- Carries a corner of a lifting plate on a ball nut.
- Datum: the nut flange's upper face. The nut's body above it is 50 mm across and 40 mm long. Its flange has six M8 clearance holes on a 65 mm circle, at 0, 45, 135, 180, 225 and 315°.
- The 32 mm screw reaches 108 mm above the datum.
- The plate's seat, 82 mm across, is at +128.5 mm, with a 4 mm rubber pad below it. The plate must float 1 mm each way.
- Two shoulder screws (8 × 10 mm, M6 thread 11 mm long) tie the plate down, 32 mm from the axis at 90 and 270°. Their heads seat in the plate at +131 mm, and need 0.5 mm of lift.
- Loads: 8 kN down, 1.8 kN up, 7 N m from the screw.
- It rises with the plate, so mass counts.
- 1200 a year.

The pad's underside fixes the height: 128.5 − 4 = 124.5 mm. An outside diameter of 79 mm keeps 1 mm of float inside the 82 mm seat, with a little over.

At 8 kN the thinner end carries about 3 MPa, so the threads set the wall. The M8 holes need 3 mm of metal outside and 3.5 mm towards the nut's body. Aluminium tube, turned, gives that at about 1.05 kg; steel would weigh 3.05 kg.

The lower bore fits the nut's body with 0.04 mm of play and is 44 mm deep, 4 mm more than the nut. Above it 45 mm clears the screw and leaves a broad ring for the pad.

The shoulder screws seat in 3 mm counterbores. That puts their heads 0.5 mm above the plate's seats, so the plate is held but not clamped. They also keep the nut from turning.

The part in CadQuery (millimetres):

```python
"""Nut sleeve. The datum, the nut flange's upper face, lies at z = 116 (NUT_Z); z points up along the screw's axis."""

import math
import cadquery as cq

PITCH = {3: 0.5, 4: 0.7, 5: 0.8, 6: 1, 8: 1.25, 16: 2}
CORE = {3: 2.5, 4: 3.3, 5: 4.2, 6: 5, 8: 6.8, 16: 14}
PLAY = 0.04


def ring(radius, count, start=0.0):
    turns = [math.radians(start + 360 * k / count) for k in range(count)]
    return [(radius * math.cos(a), radius * math.sin(a)) for a in turns]


RIM_Z = 260
DECK_T = 6
DECK_Z = RIM_Z - DECK_T
PLATE_T = 10
PLATE_Z = DECK_Z - PLATE_T
SPOT = 0.5
NUT_Z = 116
NUT_SCREWS = [ring(32.5, 8)[k] for k in (0, 1, 3, 4, 5, 7)]  # DIN 69051 flange of a 32 x 5 ball nut
SLEEVE_D = 79
SLEEVE_BORE = 45
SLEEVE_PAD_T = 4
TIES = ring(32, 2, 90)
TIE_SINK = 3
TIE_D = 8
TIE_M = 6
TIE_THREAD = 11
UP = 1
DOWN = -1


def drilled(points, z, d, depth, way=UP):
    """Drill bodies below a face that looks along way."""
    return cq.Workplane("XY", origin=(0, 0, z)).pushPoints(points).circle(d / 2).extrude(-way * depth)


def tapped(points, z, m, depth, way=UP):
    """Blind thread; the tap drill goes three pitches further."""
    return drilled(points, z, m, depth, way).union(drilled(points, z, CORE[m], depth + 3 * PITCH[m], way))


SLEEVE_TOP = PLATE_Z + SPOT - SLEEVE_PAD_T
TIE_Z = SLEEVE_TOP - TIE_SINK


def make_nut_sleeve(edge=0.5):
    seat_z = NUT_Z + 44
    sleeve = (
        cq.Workplane("XY", origin=(0, 0, NUT_Z))
        .circle(SLEEVE_D / 2)
        .circle(SLEEVE_BORE / 2)
        .extrude(SLEEVE_TOP - NUT_Z)
        .cut(cq.Workplane("XY", origin=(0, 0, NUT_Z)).circle((50 + PLAY) / 2).extrude(seat_z - NUT_Z))
    )
    # a lead-in at each outside corner, none in the inside corner at seat_z
    sleeve = (
        sleeve.edges("%CIRCLE")
        .filter(lambda e: abs(e.Center().z - seat_z) > 1 or e.radius() < SLEEVE_BORE / 2 + 0.01)
        .chamfer(edge)
    )
    return (
        sleeve.cut(tapped(NUT_SCREWS, NUT_Z, 8, 16, DOWN))
        .cut(drilled(TIES, SLEEVE_TOP, TIE_D + 0.1, TIE_SINK))
        .cut(tapped(TIES, TIE_Z, TIE_M, TIE_THREAD + 2))
    )


result = make_nut_sleeve()
```
